The legs of a wall drone are set to length by hand. This part guides the sliding rod at the end of each leg and lets it be locked.

- It sits in the end of a tube of 12 mm outside and 10 mm inside diameter. Distances are from the tube's end.
- The rod is 6.95 mm thick and 117 mm long. A 9 mm washer on its inner end and a 16 mm castor head on its outer end act as stops against this part.
- At least 80 mm of travel must remain.
- An M3 × 6 thumb screw with a wide head presses on the rod from the side.
- With the rod right out, the castor's axle stands up to 124 mm beyond the tube and may take 47 N sideways.
- Wet outdoors; 30 a year.

Travel and guidance pull against each other: each millimetre of bush costs a millimetre of travel. At 28 mm long, the rod keeps 117 − 28 = 89 mm.

The axle then stands 116 mm beyond the bush's face. The moment is 47 × 116 = 5.5 N·m, which the bush holds with about 240 N at its mouth and 195 N at its inner end.

20 mm of that length is a 9.8 mm shank, which leaves 0.1 mm all round for glue. The 15 mm collar, 8 mm long, stops on the tube's end and gives the thumb screw 4 mm of thread. It also leaves the screw's head clear of the collar when the tip meets the rod.

It is turned from 6061, with shank and 7 mm bore in one chucking so that the rod stands true. The M3 hole is drilled in a jig. The part is anodised with its fits masked.

The model, in FreeCAD:

```python
"""Leg bush."""

import FreeCAD as App
import Part
from FreeCAD import Vector

LEAD_IN = 0.4
BUSH_D, BUSH_L, COLLAR_D, COLLAR_L = 9.8, 20, 15, 8
ROD_D = 7
X = Vector(1, 0, 0)


def peg(start, way, d, length):
    """A cylinder from a point along a direction, to be added or taken away."""
    return Part.makeCylinder(d / 2, length, Vector(*start), way)


def turned(points):
    """The half section of a turned piece from its corners (radius, z)."""
    corners = [Vector(r, 0, z) for r, z in points]
    return Part.Face(Part.makePolygon(corners + corners[:1]))


BUSH_PROFILE = [(BUSH_D / 2 - LEAD_IN, -BUSH_L), (BUSH_D / 2, LEAD_IN - BUSH_L), (BUSH_D / 2, 0), (COLLAR_D / 2, 0), (COLLAR_D / 2, COLLAR_L - 0.5), (COLLAR_D / 2 - 0.5, COLLAR_L)]

half = turned([(ROD_D / 2, -BUSH_L), *BUSH_PROFILE, (ROD_D / 2, COLLAR_L)])
bush = half.revolve(Vector(0, 0, 0), Vector(0, 0, 1), 360)
bush = bush.cut(peg((0, 0, COLLAR_L / 2), X, 3, COLLAR_D))  # M3

result = bush
Part.show(result)
```
